One fibre's light must reach any of nine others by way of a turning mirror. Design the body that holds motor and fibres in line; 800 a year.

Zero is the centre of the motor's face, z along its shaft.
- Motor: 42.3 mm square, pilot 22 x 2 mm, four M3 threads 4.5 mm deep on a 31 mm square.
- Rotor: 20.5 mm across, carrying a concave mirror of 50 mm radius, its centre at z = 30, tilted 4.5°.
- Fibres: ferrules 2.95 mm across and 8 mm long. The feed's core is 0.6 mm, the others' 1 mm. The nine stand at 36° steps, with the lowest place left dark for homing. Each must be replaceable without refocusing.
- Floor: 25 mm below the axis, with M4 screws from beneath at z = 12 and 66. There is 53 mm of height above it.

The inside must be dark.

A concave mirror images at full size from its centre of curvature, so all fibre faces stand 50 mm from the mirror. The feed is on the axis at z = 80. The others aim at the mirror from 9° off, twice its tilt, on a radius of 50 sin 9° = 7.8 mm. The 0.6 mm image then has 0.2 mm to spare all round, or 1.5° of rotor error.

One milled block of aluminium 6061, anodised black, holds these places together. It is 44 mm wide, 47 mm high and, with its nose, 86 mm long. A 22.02 mm seat centres the motor, and a 21.6 mm bore clears the rotor by 0.55 mm.

A round nose, 32 mm across, lets an M3 set screw reach every ferrule from outside; the feed's enters through the dark place. That one faces the floor, 9 mm away and too close for a key, so to change the feed the body must first come off its two M4 screws. Shoulders set the focus. Neighbouring ferrule holes keep 1.8 mm of metal between them.

Counterbores at z = 26.5 let 30 mm screws enter the motor by 3.5 mm.

The part in CadQuery (millimetres):

```python
"""Distributor housing."""

import cadquery as cq

PITCH = {3: 0.5, 4: 0.7, 5: 0.8, 6: 1}
CLEAR = {3: 3.4, 4: 4.5}

FERRULE_D, FERRULE_L, PROUD, SHOULDER_D, SHOULDER_L = 3, 6, 2, 2, 2
MOTOR_PITCH = 31
DISTRIBUTOR_AXIS, DISTRIBUTOR_W, DISTRIBUTOR_L, DISTRIBUTOR_BORE, PILOT_SEAT = 25, 44, 74, (21.6, 78), (22.02, 3)  # NEMA 17 pilot
DISTRIBUTOR_SCREWS, NOSE_D, NOSE_L = [(z, 0) for z in (12, 66)], 32, 12
MIRROR_R = 50
MIRROR_TILT = 4.5
MIRROR_Z = 30
RING = (126, 162, 198, 234, 306, 342, 18, 54, 90)  # the nine fibres, in degrees; the dark place at 270, the lowest, is the rotor's home


def turned(axis, angle):
    return cq.Location((0, 0, 0), axis, angle)


FIBRE_PORTS = [
    cq.Location((0, 0, MIRROR_Z)) * turned((0, 0, 1), turn) * turned((0, 1, 0), aim) * cq.Location((0, 0, MIRROR_R))
    for turn, aim in [(turn, 2 * MIRROR_TILT) for turn in RING] + [(270, 0)]
]
DISTRIBUTOR_SEATS = list(zip(FIBRE_PORTS, [NOSE_D / 4] * len(RING) + [NOSE_D / 2]))


def tapped(body, d, depth, plane, points=((0, 0),)):
    holes = cq.Workplane(plane).pushPoints(points)
    body = body.cut(holes.circle(d / 2).extrude(depth))
    return body.cut(holes.circle((d - PITCH[d]) / 2).extrude(depth + 3 * PITCH[d]))


def ferrule_seats(body, seats):
    """A shoulder sets each fibre's focus, and a set screw holds it."""
    for place, _ in seats:
        seat = cq.Workplane(cq.Plane(place))
        body = body.cut(seat.circle(FERRULE_D / 2).extrude(FERRULE_L + PROUD))
        body = body.cut(seat.circle(SHOULDER_D / 2).extrude(-SHOULDER_L))
    for place, reach in seats:
        screw = place * cq.Location((reach, 0, FERRULE_L / 2)) * turned((0, 1, 0), -90)
        body = tapped(body, 3, reach, cq.Plane(screw))
    return body


half = DISTRIBUTOR_W / 2
housing = (
    cq.Workplane("XY", origin=(0, (half - DISTRIBUTOR_AXIS) / 2, 0))
    .box(DISTRIBUTOR_W, half + DISTRIBUTOR_AXIS, DISTRIBUTOR_L, centered=(True, True, False))
    .edges("|Z")
    .fillet(2)
    .union(cq.Workplane("XY").circle(NOSE_D / 2).extrude(DISTRIBUTOR_L + NOSE_L))
)
for d, depth in (DISTRIBUTOR_BORE, PILOT_SEAT):
    housing = housing.cut(cq.Workplane("XY").circle(d / 2).extrude(depth))

housing = ferrule_seats(housing, DISTRIBUTOR_SEATS)

for d, z in ((CLEAR[3], 0), (6, 26.5)):
    housing = housing.cut(
        cq.Workplane("XY", origin=(0, 0, z))
        .rarray(MOTOR_PITCH, MOTOR_PITCH, 2, 2)
        .circle(d / 2)
        .extrude(DISTRIBUTOR_L)
    )

back = cq.Plane(origin=(0, -DISTRIBUTOR_AXIS, 0), xDir=(0, 0, 1), normal=(0, 1, 0))
housing = tapped(housing, 4, 8, back, DISTRIBUTOR_SCREWS)

result = housing
```
